Alloy additions wait in a hopper above a vacuum furnace's melt until the operator lifts this stopper by a stem and lets them drop. Taking the hopper's throat as datum, the bore there is 24 mm and widens upward as a cone to 79 mm at 54 mm height; the stem is 6 mm thick, has its shoulder 18 mm above the throat when shut, ends in an M4 thread 6 mm long and lifts by 25 mm. The closed hopper has no pump connection of its own, yet must be emptied of air together with the chamber below, to under 1 Pa, and 40 stoppers are made a year.

The plug must shut against lumps but not against gas. Air left in the hopper would press it down with at least 0.101 × π/4 × 25² = 50 N and burst into the chamber when it opened. So two 2 mm holes run through it from top to bottom. Anything finer than that would trickle out, so additions have to be coarser.

I turn it from 304 bar, which stands the heat above the melt. The seat has the hopper's own taper, from 25 to 30 mm across over 5 mm of height, so the plug centres itself as it drops. Above, it slopes at about 39° from level up to 8 mm across at the stem, and the charge slides off.

Lifted by 25 mm, it clears the hopper's wall by 25 × sin 27° = 11 mm, which limits the lumps.

The M4 thread is 7.5 mm deep, and its 3.3 mm core hole goes right through, so no air is trapped behind the stem.

The model, in OpenSCAD:

```openscad
// Feeder plug. Seats in the cone, whose throat is at z = 0; the charge slides off its top. The core hole vents the thread, two fine ones the hopper.

$fn = 96;
eps = 0.01;

THREAD = 4;
PITCH = 0.7;
KF25 = [40, 26.2, 28, 24];  // ISO 2861: rim, recess, tube, bore
CONE_Z = 1232;
BARREL_Z = 1286;
BARREL_D = 83;
STEM_Z = 1250;
STEM_END = 6;
VENT_HOLE = 2;
VENT_CIRCLE = 14;

CONE_SLOPE = (BARREL_D - KF25[2]) / 2 / (BARREL_Z - CONE_Z);

throat = KF25[3] / 2;
top = STEM_Z - CONE_Z;

module hole(d, z0, z1) {
    translate([0, 0, z0])
        cylinder(d = d, h = z1 - z0);
}

difference() {
    rotate_extrude()
        polygon([
            [0, 1],
            [throat + CONE_SLOPE, 1],
            [throat + 6 * CONE_SLOPE, 6],
            [throat + 6 * CONE_SLOPE, 9],
            [4, top],
            [0, top]
        ]);

    // The drill for a thread.
    hole(THREAD - PITCH, 0, top + eps);
    hole(THREAD, top - STEM_END - 1.5, top + eps);

    for (angle = [0, 180])
        rotate([0, 0, angle])
            translate([VENT_CIRCLE / 2, 0, 0])
                hole(VENT_HOLE, 0, top + eps);
}
```
